Inside a hollow rotor of 41 mm bore, a roller nut has to push and pull a tubular rod. We need the housing that joins the two: 11.1 kN both ways and 10.4 Nm of reversing torque, 400 a year.

From the rear end:
- A threaded cap, M37 x 1, fills the first 9 mm and holds the nut in.
- The nut is 35 mm across and 44.9 mm long, from 9 mm on. Its 4 mm keyway, for a key 14 mm long, is at mid-length.
- The rod is 30.13 mm outside, with an M25 x 1.5 internal thread 15 mm deep.
- A grease tube inside the rod ends in an 18.7 mm spigot, 3 mm long, that must be centred on the axis.

The screw, 15.3 mm across, and a 16.9 mm guide on its tip run through the middle. Just past full stroke the front face lands on a rubber pad.

The rotor leaves 0.5 mm a side if the housing is 40 mm across, and the nut then leaves a wall of 2.5 mm. So the steel is 42CrMo4, turned from both ends.

When the rod pulls, the load goes through the cap's thread. The relief behind it, 37.2 mm inside, is the weakest section: 11,100 / 170 = 65 MPa.

At the front, an 8 mm wall backs the nut, and an M25 x 1.5 spigot 14 mm long enters the rod. It is bored 17 mm for the tip guide. Its neck of 178 mm² bears 62 MPa, and the relief there is fully rounded because the load reverses. The spigot's tip is opened to 18.75 mm for the grease tube.

The key sits in a window milled through the wall, so it goes in from outside after the nut. At a radius of 17.5 mm it carries 10.4 / 0.0175 = 594 N. Two flats 36 mm apart take the spanner for the rod thread.

CAD program (FreeCAD, mm):

```python
"""Nut housing."""

import math
import FreeCAD as App
import Part
from FreeCAD import Vector

ROD_THREAD = 25
ROD_THREAD_L = 14
RELIEF_D, RELIEF_W = 22.7, 3  # behind the male M25 x 1.5 thread
NUT_D, NUT_L, KEY_W, KEY_L = 35, 44.9, 4, 14  # the roller nut and its DIN 6885 key
POT_D = 40
POT_WALL = 8
NUT_CAP_L = 9
CAP_THREAD = 37
CAP_THREAD_L = 7
POT_FLATS, POT_FLATS_L = 36, 5  # the rod thread is drawn to 70 Nm with a spanner on these flats
POT_L = NUT_CAP_L + NUT_L + POT_WALL
KEY_Z, KEY_FLOOR, KEY_WINDOW_W = NUT_CAP_L + NUT_L / 2, 15.3, KEY_W + 0.03  # the key is bonded in its window
LINER_BORE = 17
LINER_SEAT = 3
LINER_END_D = 18.7
LINER_Z = ROD_THREAD_L - LINER_SEAT  # the grease tube's end, from the rod's rear face
POT_OUT = [(POT_D, 0, 0.4), (POT_D, POT_L, 0.4), (ROD_THREAD, POT_L), (ROD_THREAD, POT_L + ROD_THREAD_L, 1)]
POT_IN = [(CAP_THREAD, 0, 0.2), (CAP_THREAD, NUT_CAP_L), (NUT_D, NUT_CAP_L, 0.4), (NUT_D, POT_L - POT_WALL), (LINER_BORE, POT_L - POT_WALL), (LINER_BORE, POT_L + LINER_Z),
          (LINER_END_D + 0.05, POT_L + LINER_Z), (LINER_END_D + 0.05, POT_L + ROD_THREAD_L, 0.3)]
POT_RELIEF, POT_INNER_RELIEF = (RELIEF_D, POT_L, RELIEF_W), (CAP_THREAD + 0.2, CAP_THREAD_L, NUT_CAP_L - CAP_THREAD_L)


def chamfered(outline, face):
    """The outline's points with its chamfers cut. The end faces run inward (face = -1) or outward (1) from it."""
    row = [(outline[0][0] + face, outline[0][1]), *outline, (outline[-1][0] + face, outline[-1][1])]
    points = []
    for before, (d, z, *chamfer_size), after in zip(row, row[1:], row[2:]):
        for other in (before, after) if chamfer_size else ():
            share = chamfer_size[0] / math.hypot((other[0] - d) / 2, other[1] - z)
            points.append((d + (other[0] - d) * share, z + (other[1] - z) * share))
        if not chamfer_size:
            points.append((d, z))
    return points


def half_section(outside, inside):
    """The sketch that a turned piece is revolved from."""
    points = [Vector(d / 2, 0, z) for d, z in chamfered(outside, -1) + chamfered(inside, 1)[::-1]]
    return Part.Face(Part.makePolygon(points + points[:1]))


def inner_groove(d, z, width):
    return Part.makeCylinder(d / 2, width, Vector(0, 0, z))


def round_groove(d, z, width):
    """An outer groove whose floor is a half circle."""
    x0, x1, x2 = d / 2, d / 2 + width / 2, d / 2 + 2 * width
    low, high = Vector(x1, 0, z), Vector(x1, 0, z + width)
    floor = Part.Arc(low, Vector(x0, 0, z + width / 2), high).toShape()
    sides = Part.makePolygon([high, Vector(x2, 0, z + width), Vector(x2, 0, z), low])
    return Part.Face(Part.Wire([floor] + sides.Edges))


def flats(z, across, length):
    """What is milled off a round piece for a spanner."""
    flat = Part.makeBox(across, 4, length, Vector(-across / 2, across / 2, z - length))
    return [flat, flat.rotated(Vector(0, 0, 0), Vector(0, 0, 1), 180)]


def key_seat(floor, z, width=KEY_W):
    """The outline of a round-ended key on the +x side of a shaft."""
    r, h = width / 2, (KEY_L - width) / 2
    a, b = Vector(floor, -r, z - h), Vector(floor, r, z - h)
    c, d = Vector(floor, r, z + h), Vector(floor, -r, z + h)
    return Part.Face(Part.Wire([
        Part.Arc(a, Vector(floor, 0, z - KEY_L / 2), b).toShape(),
        Part.LineSegment(b, c).toShape(),
        Part.Arc(c, Vector(floor, 0, z + KEY_L / 2), d).toShape(),
        Part.LineSegment(d, a).toShape(),
    ]))


def revolved(section):
    return section.revolve(Vector(0, 0, 0), Vector(0, 0, 1), 360)


pot = revolved(half_section(POT_OUT, POT_IN))
pot = pot.cut(revolved(round_groove(*POT_RELIEF))).removeSplitter()
pot = pot.cut(inner_groove(*POT_INNER_RELIEF)).removeSplitter()
pot = pot.cut(key_seat(KEY_FLOOR, KEY_Z, KEY_WINDOW_W).extrude(Vector(POT_D / 2, 0, 0)))
for flat in flats(POT_L, POT_FLATS, POT_FLATS_L):
    pot = pot.cut(flat)

result = pot.removeSplitter()
Part.show(result)
```
